- Extends an electronics deck inside a dry round housing, with modules above and below.
- Datum: the middle of the deck's rear edge, on its upper face; x runs aft.
- Deck: two M4 threads at x = −6, 48 mm to each side. A computer ends at x = −14.5.
- Above, M3 screws (x, y): (30, ±38), (78, ±42), (119, ±32).
- Below, M3: a contactor at (115, 0) and (131, 0); a power board's spacers at (22.5, ±53), (101, ±53), (22.5, −26) and (88, 0).
- Load: 0.6 kg in all, centred near x = 76, with jolts of 5 g.
- Housing: 160 mm bore, its axis 24 mm below the datum. From x = 116 the bore is 148 mm, from x = 136 it is 132 mm, and it ends at x = 144. Cables pass at both sides.
- 30 a year.

This is a flat cantilever with many holes, which suits laser-cut sheet. 5052-H32 at 4 mm gives an M3 thread eight turns, so the modules need no nuts in a place that no spanner reaches.

The sheet is 148 x 116 mm. It overlaps the deck by 12 mm, ends 8 mm before the housing's end, and leaves room beside it for cables. Two windows, 17 x 68 and 50 x 56 mm, save weight.

The first window lies right at the deck's edge, where the bending is greatest. At 5 g the load is 29 N at 76 mm, or 2.2 N·m. The 48 mm of width that remains has a section modulus of 48 × 4² / 6 = 128 mm³, so the stress is about 18 MPa, a tenth of what the sheet bears. The two M4 screws sit only 6 mm from the edge over which the shelf tips, so they share about 370 N. That is little for M4.

The part in CadQuery (millimetres):

```python
"""Shelf. The datum, at the deck's rear edge, lies at x = 84 here; z = 0 is the underside, which lies on the deck."""

import cadquery as cq

BLOCK_T = 12
DECK = (12, 62, 84)
SHELF_X, SHELF_W, SHELF_T, SHELF_SCREW_Y = (72, 220), 58, 4, 48
SHELF_WINDOWS = [((82, 99), 34), ((114, 164), 28)]  # they lighten it: x, and half the width
DECK_UP, SHELF_TOP = DECK[0] + BLOCK_T, DECK[0] + BLOCK_T + SHELF_T
MODULES = {"Computer": ((63, 90, 20), (0, 39), (DECK_UP, 1), [(38, 0)]),
           "Ideal diode": ((50, 24, 18), (16, 0), (DECK[0], -1), [(34, -44), (34, 44)]),
           "Network switch": ((44, 92, 30), (0, 38), (SHELF_TOP, 1), [(114, 0)]),
           "Flight controller": ((40, 100, 18), (0, 42), (SHELF_TOP, 1), [(162, 0)]),
           "Brake chopper": ((30, 80, 20), (0, 32), (SHELF_TOP, 1), [(203, 0)]),
           "Contactor": ((26, 44, 30), (8, 0), (DECK_UP, -1), [(207, 0)])}
BOARD_SCREWS = [(x, y) for x in (106.5, 185) for y in (-53, 53)] + [(106.5, -26), (172, 0)]
CLEAR = {3: 3.4, 4: 4.5, 5: 5.5, 6: 6.6}
BOTH = (-1, 1)


def rounded_plate(x, half):
    """A plate as thick as the shelf, between two x, with rounded corners."""
    return (cq.Workplane("XY", origin=(sum(x) / 2, 0, 0))
            .rect(x[1] - x[0], 2 * half).extrude(SHELF_T)
            .edges("|Z").fillet(5))


SHELF_SCREWS = [((SHELF_X[0] + DECK[2]) / 2, side * SHELF_SCREW_Y) for side in BOTH]


def module_screws(*names):
    """The places (x, y) of these modules' screws."""
    return [(x + side * dx, y + side * dy) for _, (dx, dy), _, middles in map(MODULES.get, names) for x, y in middles for side in BOTH]


SHELF_THREADS = module_screws("Network switch", "Flight controller", "Brake chopper", "Contactor") + BOARD_SCREWS

shelf = rounded_plate(SHELF_X, SHELF_W)
for window_x, half in SHELF_WINDOWS:
    shelf = shelf.cut(rounded_plate(window_x, half))

top = cq.Workplane("XY", origin=(0, 0, SHELF_T))
shelf = (shelf
         .copyWorkplane(top).pushPoints(SHELF_SCREWS).hole(CLEAR[4])
         .copyWorkplane(top).pushPoints(SHELF_THREADS).hole(3))

result = shelf
```
